This piece connects a robot's wrist gearbox to whatever tool the customer fits. Zero is the tool's mounting face, and up is toward the gearbox.

The gearbox shaft is 8 mm with a 3 mm key, 14 long, at 8 to 22. It has a shoulder at 24, ends at 6 and has an M3 thread in its end. Tools have a 20 mm pilot bore at least 4 deep, four M4 threads on a 42 mm circle at 45°, and a slot for a 4 mm dowel at 21 mm radius and 90°. Their screws go in from above.

The axis turns 165° each way. An inductive sensor, 8 mm across, looks down from 12.5 mm at 29 mm radius and must see metal over one half of the travel only, so the robot knows which way home lies. Its range is 2 mm, and in mid-travel it stands at 0°, on the key's side.

Expect 3.2 N m and 30 N down, off centre. We make 1,000 a year.

I turn the hub from a slug of 6061. A neck of 24 mm grips the shaft up to its shoulder, and a flange of 56 mm, 10 thick, takes the tool. A pilot of 19.98 mm stands 3 mm below the face.

The bore ends at 5.5, half a millimetre below the shaft's end, so a washer and M3 screw draw the hub up against the shoulder. They lie in a 13 mm recess inside the pilot, clear of the tool. The key carries 3.2 N m as 800 N, and an M4 set screw takes up its play.

The sensor's target is part of the hub: a raised sector of 32 mm radius whose top is 12 mm up, 0.5 below the sensor. It spans 175°, one half of the travel with 10° to spare. The mill leaves it standing when it clears the rest, and cuts counterbores that sink the tool's screw heads.

The model, in build123d:

```python
"""Tool hub. z = 0 is the tool face: four M4 on a 42 circle, a 20 pilot and a dowel. It is keyed, and an end screw draws it against the shaft's shoulder."""

import math
from build123d import *

PLAY = 0.02
PRESS = 0.02
LEAD_IN = 0.5
CLEARANCE = {3: 3.4, 4: 4.5, 5: 5.5, 8: 9}
COUNTERBORE = {3: 6.5, 4: 8, 5: 9.5}
TOOL_HUB = (24, 24)
TOOL_FLANGE = (56, 10)
TOOL_PCD = 42
TOOL_PILOT = 20
TOOL_RANGE, TOOL_VANE, TOOL_VANE_TOP, TOOL_SET_SCREW = 165, 32, 12, 17  # the vane, the sensor's target, covers one half of the range
TOOL_KEYWAY = (3, 2.2, 8, 22)
TOOL_END = 5.5
TOOL_DOWEL = (4, (0, 21))


def polar(r, angle, at=(0, 0)):
    return at[0] + r * math.cos(math.radians(angle)), at[1] + r * math.sin(math.radians(angle))


def ring_of(d, count, start=0):
    return [polar(d / 2, start + 360 * k / count) for k in range(count)]


def half_section(*points):
    """A turned piece's section from corners (r, z) or (r, z, chamfer)."""
    out = []
    for k, p in enumerate(points):
        here = Vector(p[0], 0, p[1])
        beside = [Vector(q[0], 0, q[1]) for q in (points[k - 1], points[(k + 1) % len(points)])]
        out += [here + (q - here).normalized() * p[2] for q in beside] if len(p) > 2 else [here]
    return Face(Wire.make_polygon(out))


def hole(*steps, mouth=0):
    """A stepped hole down from z = 0; each step is (diameter, depth), and mouth its lead-in."""
    points, top = [(0, 0), (steps[0][0] / 2 + mouth, 0)], mouth
    for d, depth in steps:
        points += [(d / 2, -top), (d / 2, -depth)]
        top = depth
    points = [p for k, p in enumerate(points) if k == 0 or p != points[k - 1]]
    return Solid.revolve(half_section(*points, (0, -top)), 360, Axis.Z)


def counterbored(d, depth, sink=None):
    return hole((COUNTERBORE[d], sink or d + 0.2), (CLEARANCE[d], depth))


def sink(tool, points, z=0, up=1):
    """Cuts the tool at each point of the face at z, which looks up or down."""
    with Locations(*[Pos(x, y, z) * Rot(0 if up > 0 else 180, 0, 0) for x, y in points]):
        add(tool, mode=Mode.SUBTRACT)


def sink_along(tool, places):
    """Cuts the tool at each (point, way that the face looks)."""
    with Locations(*[Location(Plane(point, z_dir=out)) for point, out in places]):
        add(tool, mode=Mode.SUBTRACT)


def sector(r, start, end):
    arc = Edge.make_three_point_arc(*[polar(r, angle) for angle in (start, (start + end) / 2, end)])
    return Face(Wire([Edge.make_line((0, 0), arc @ 0), arc, Edge.make_line(arc @ 1, (0, 0))]))


def vane(hub, r, start, end, root):
    """A round hub with a sector on it; a cutter of radius root leaves the two corners."""
    shape = Face(Wire.make_circle(hub)).fuse(sector(r, start, end)).face()
    return shape.fillet_2d(root, [v for v in shape.vertices() if any(math.dist((v.X, v.Y), polar(hub, a)) < 0.01 for a in (start, end))])


def keyway_reach(keyway):
    width, floor, _, _ = keyway
    return floor + width + 0.25


def cut_keyway(keyway, z0, z1):
    with Locations((0, 0, z0)):
        Box(keyway_reach(keyway), keyway[0], z1 - z0, align=(Align.MIN, Align.CENTER, Align.MIN), mode=Mode.SUBTRACT)


(d, height), (flange, thick), (dowel, dowel_at) = TOOL_HUB, TOOL_FLANGE, TOOL_DOWEL
with BuildPart() as hub:
    pilot = (TOOL_PILOT - PLAY) / 2
    revolve(half_section((4, TOOL_END), (6.5, TOOL_END), (6.5, -3, LEAD_IN), (pilot, -3, LEAD_IN), (pilot, 0), (flange / 2, 0, LEAD_IN), (flange / 2, thick + 0.5), (TOOL_VANE, thick + 0.5),
                         (TOOL_VANE, TOOL_VANE_TOP), (d / 2, TOOL_VANE_TOP), (d / 2, height, 1), (4, height, 0.3)), Axis.Z)
    with BuildSketch(Plane.XY.offset(thick)):
        Circle(TOOL_VANE + 1)
        add(vane(d / 2 + 0.5, TOOL_VANE + 2, 0, TOOL_RANGE + 10, 4.5), mode=Mode.SUBTRACT)
    extrude(amount=TOOL_VANE_TOP - thick, mode=Mode.SUBTRACT)
    cut_keyway(TOOL_KEYWAY, TOOL_END, height)
    sink(counterbored(4, TOOL_VANE_TOP, TOOL_VANE_TOP - thick + 4.2), ring_of(TOOL_PCD, 4, 45), TOOL_VANE_TOP)
    sink(hole((dowel - PRESS, TOOL_VANE_TOP)), [dowel_at], TOOL_VANE_TOP)
    sink_along(hole((4, d / 2)), [((0, -d / 2, TOOL_SET_SCREW), (0, -1, 0))])

result = hub.part
```
